Each leg of a cargo tank hangs on two forks, and each fork has two prongs. This part stands on the tank's hoops and holds the end of one prong.

- Foot: welded to an aluminium pad rolled to 939 mm outside radius about the tank's axis. Round the tank, the pad runs at least 170 mm to each side of the part's middle.
- Prong: 20 mm thick, with an M10 thread parallel to the tank's axis, 985 mm from that axis. Its flank lies against this part.
- Load at the screw when two legs carry the full 300 kg: 0.5 kN across the tank's axis, and up to 1 kN along it.
- The same piece must fit at all sixteen places.
- Outdoors, 32 a year.

The load along the tank's axis decides the shape, because it bends the plate sideways: 1 kN at 46 mm above the pad is 46 N m. A foot 270 mm long and 8 mm thick takes that at 16 MPa, which leaves room for the softening beside the weld. The pad would allow 340 mm, so there is space at both ends for the bead.

Above the foot the plate tapers to a rounded tip, since the moment falls off toward the screw. About 17 mm of metal remains round the 11 mm hole.

It is a flat laser-cut blank of 6061-T6. The foot's edge is cut to the pad's 939 mm radius, so it sits without a gap and needs no fitting. The outline is symmetrical, so one piece fits everywhere.

The part in CadQuery (millimetres):

```python
"""Fork fin."""

import cadquery as cq

CLEAR = {3: 3.4, 4: 4.5, 5: 5.5, 6: 6.6, 8: 9, 10: 11, 12: 13.5}  # ISO 273 medium

TANK_R = 930
BAND_T = 3
PAD_T = 6
PAD_R = TANK_R + BAND_T + PAD_T
PIN_R = 985
FIN_T = 8
corners = [(PAD_R - 30, -135), (PAD_R + 2, -135), (PIN_R + 26, 0), (PAD_R + 2, 135), (PAD_R - 30, 135)]
seat = PAD_R
thickness = FIN_T
hole = CLEAR[10]

fin = (
    cq.Workplane("XY")
    .polyline(corners)
    .close()
    .extrude(thickness / 2, both=True)
    .edges(">X")
    .fillet(30)
    .edges("|Z")
    .filter(lambda e: abs(e.Center().x - (PAD_R + 2)) < 0.1)
    .fillet(4)
    .cut(cq.Workplane("XY").circle(seat).extrude(thickness, both=True))
    .faces(">Z")
    .workplane(origin=(PIN_R, 0, 0))
    .hole(hole)
)

result = fin
```
